A bicycle shifter's spool and lever turn on bushes round one fixed axle, which also clamps the stack together. Measured down from the top face of the base plate, the stack is: the plate, 2.5 mm thick with a 5.3 mm square hole; a 10.7 mm bush; a 2 mm plate, which is screwed to the housing and so holds the axle there too; a 2.7 mm bush; a 1.2 mm washer; and an M5 lock nut 6.2 mm high. The bores of the round parts are 5.2 to 5.3 mm. The cover's floor lies 28.5 mm down. Above the plate, a socket in the housing, 10.4 mm across and 1.8 mm deep, is located on the axle. Through the spool, the wire pulls sideways with 250 N at 5 mm down, and a ratchet tooth pushes with 305 N at 12 mm. Spray can reach it, and 300,000 are needed a year.

This is a special bolt, so it is made like one: 23MnB4 steel, cold-headed in three blows, thread rolled, hardened and zinc-plated.

The head is 10 mm across and 1.5 mm high, which fills the housing's socket with 0.4 mm of play. Under it a square neck, 5.1 mm across flats, sits in the plate's square hole, so the nut can be tightened from below with no tool on the head. The neck is 1.8 mm long, less than the plate's 2.5 mm, so it never touches the bush and the clamping force goes through the plate.

The shank is 27 mm long. The nut ends 25.3 mm down, so its locking ring is fully engaged and the tip still clears the floor by 1.5 mm. The thread covers the last 9.5 mm and starts just above the nut's seat. The side loads bend the plain 5 mm shank to only about 40 MPa.

The model, in CadQuery:

```python
"""Axle. Its origin lies under the head; the square neck keys it to the base plate."""

import cadquery as cq

AXLE_D = 5
AXLE_L = 27
AXLE_HEAD_D = 10
AXLE_HEAD_H = 1.5
NECK_AF = 5.1
NECK_D = 6.4
NECK_H = 1.8

shank = cq.Workplane("XY").circle(AXLE_D / 2).extrude(-AXLE_L).faces("<Z").chamfer(0.5)
head = cq.Workplane("XY").circle(AXLE_HEAD_D / 2).extrude(AXLE_HEAD_H).faces(">Z").chamfer(0.4)
neck = (
    cq.Workplane("XY")
    .rect(NECK_AF, NECK_AF)
    .extrude(-NECK_H)
    .intersect(cq.Workplane("XY").circle(NECK_D / 2).extrude(-NECK_H))
)

result = shank.union(head).union(neck)
```
